A folding drone leg swings between two of these side plates, 22 mm apart, under the drone's hub plate. Measured outward from the hub's centre and upward from the hub plate's underside, each is held by M2.5 screws at (70, -3.2) and (102.5, 4.4) mm and carries the leg's 3.74 mm pivot shoulder at (85, -13) mm; a catch for the leg sits 36 mm down the leg from the pivot, with M2.5 screws 10 and 19 mm inward of the leg's axis. The leg splays outward 17 degrees, to be trimmed by about 2 degrees at assembly, and the catch can load the pair with 3.6 N m. The hub plate ends at 99 mm, screw heads 2.5 mm high hang under it at 95 mm, and 12,000 cheeks are needed a year.

Everything this piece holds lies in one plane, so a routed plate does the job: 1.6 mm phenolic laminate. Each cheek takes half the moment, 1.8 N m, on two fixing screws 33.4 mm apart. That is 54 N per screw, or 54 / (2.5 x 1.6) = 13.5 MPa in the hole.

The top edge runs 0.2 mm under the hub plate. It dips to -4.5 mm to pass the screw heads, then hooks up outside the hub plate's rim, with 0.5 mm clear, to reach the outer screw.

The catch's screws go through slots 6 mm long, each set square to its line from the pivot. Sliding the catch along them turns the leg by a little over 2 degrees either way. A window between the pivot and the catch saves mass.

The model, in CadQuery:

```python
"""Hinge cheek. x runs out from the frame's centre, y up from the lower plate's underside."""

import math
import cadquery as cq

SHEET = 1.6
GAP = 22  # between the centre plates, and between the cheeks of a leg
LEG_CLIP = 36
LEG_X, LEG_DROP = 85, 13  # the leg's pivot: out from the centre, and under the lower plate
SPLAY = 17
POST_X = 70
M25_CLEAR = 2.7
PIVOT_HOLE = 3.8
CORNER_R = 1.3
CHEEK_RIM = [(66, -0.2), (66, -7), (69, -10.5), (72.5, -11.5), (73.5, -17), (72.5, -19.5), (75, -32), (77.5, -33.5), (78, -39),
             (69.5, -53), (70.5, -58), (74, -60.5), (79, -60), (81, -57.5), (86.5, -56), (88.5, -56.5), (92.5, -55), (94.5, -52), (94, -44),
             (97, -28), (99, -25.5), (102.5, -14), (106, -12.5), (110, -2), (105.5, 7.5), (99.5, 7.5), (99.5, -4.5), (92, -4.5), (92, -0.2)]
CHEEK_WINDOW = [(83.5, -17.5), (80.5, -21.5), (83, -30.5), (82, -32.5), (84.5, -39), (88, -39), (90.5, -32.5), (90.5, -30), (94.5, -22), (91.5, -17.5)]
CHEEK_SLOT_L = 6  # sets the splay
CLIP_SCREWS = (10, 19)
LUG_SCREW = (102.5, 4.4)
POST_AF = 6.35
FACE = GAP / 2 + SHEET  # outer faces of the plates and cheeks


def outline(points, radius):
    """A polygon with rounded corners."""
    return cq.Sketch().polygon(points + points[:1]).vertices().fillet(radius)


def clip_screws(clip):
    return [(clip * cq.Location((0, y, 0))).toTuple()[0] for y in CLIP_SCREWS]


LEG_FRAME = (
    cq.Location((LEG_X, 0, -FACE - LEG_DROP))
    * cq.Location((0, 0, 0), (1, 0, 0), -90)
    * cq.Location((0, 0, 0), (0, 0, 1), 90 - SPLAY)
)

slots = [(x, z + FACE) for x, _, z in clip_screws(LEG_FRAME * cq.Location((LEG_CLIP, 0, 0)))]
window = cq.Workplane("XY").placeSketch(outline(CHEEK_WINDOW, CORNER_R)).extrude(SHEET)
cheek = cq.Workplane("XY").placeSketch(outline(CHEEK_RIM, CORNER_R)).extrude(SHEET).cut(window)
for slot, y_clip in zip(slots, CLIP_SCREWS):
    angle = SPLAY - math.degrees(math.atan2(y_clip, LEG_CLIP))
    cheek = cheek.pushPoints([slot]).slot2D(CHEEK_SLOT_L, M25_CLEAR, angle).cutBlind(SHEET)
cheek = (
    cheek
    .pushPoints([(POST_X, -POST_AF / 2), LUG_SCREW]).circle(M25_CLEAR / 2).cutBlind(SHEET)
    .pushPoints([(LEG_X, -LEG_DROP)]).circle(PIVOT_HOLE / 2).cutBlind(SHEET)
)

result = cheek
```
